Terminal posts in a forklift's motor controller are plastic bodies screwed onto aluminium blocks. This insert is moulded into the foot of each post and holds it down; it carries no current.

Heights are from the block's top face:
- Block: M6 hole, threaded 14 mm deep
- Plastic body: hexagon 19 mm across flats, standing on the block
- A second, live insert comes down from above and ends at 14 mm; 2 mm of plastic must remain between the two
- Pull: 720 N, when a 200 N sideways force on the terminal tips the post
- The post is tightened by its hexagon, so the insert must not turn in the plastic
- Closed compartment, air at 50 °C, no seals
- 7,500 needed a year

At 7,500 a year, a headed and rolled stud wastes no metal, while a turned one would lose most of a 12 mm bar. C260 brass forms well cold and needs no plating against rust.

The wire is 5.35 mm, the pitch diameter of M6, so rolling raises the thread to its full size. A plain neck of 1 mm, one pitch, stays between thread and collar, because the rolling dies can't run up to the collar.

The shank is 12 mm long: 2 mm lies in the plastic and 10 mm enters the block. At the thread's core, 720 N / 17.9 mm² gives 40 MPa.

The collar, 12 mm across and 2.5 mm thick, keeps the stud from pulling out. It presses on the plastic with 720 N / 91 mm² = 8 MPa. Behind it a 7.5 mm root ends at a height of 12 mm, 2 mm short of the live insert. The root gets a rolled diamond knurl, drawn plain here, against turning.

CAD program (CadQuery, mm):

```python
"""Foot stud, drawn upside down: z = 0 is the collar's face, which lies 2 mm above the block, and +z points down into the block."""

import cadquery as cq

M6 = (6, 1, 5)
STUD_WIRE, STUD_COLLAR, STUD_COLLAR_T, STUD_ROOT, STUD_NECK = 5.35, 12, 2.5, 7.5, 1  # moulded in
FOOT_STUD_L = 12
length = FOOT_STUD_L

# the root's diamond knurl is drawn plain
stud = (
    cq.Workplane("XY")
    .circle(STUD_COLLAR / 2)
    .extrude(-STUD_COLLAR_T)
    .faces("<Z")
    .workplane()
    .circle(STUD_WIRE / 2)
    .extrude(STUD_ROOT)
    .faces(">Z")
    .workplane()
    .circle(STUD_WIRE / 2)
    .extrude(STUD_NECK)
    .faces(">Z")
    .workplane()
    .circle(M6[0] / 2)
    .extrude(length - STUD_NECK)
)

result = stud
```
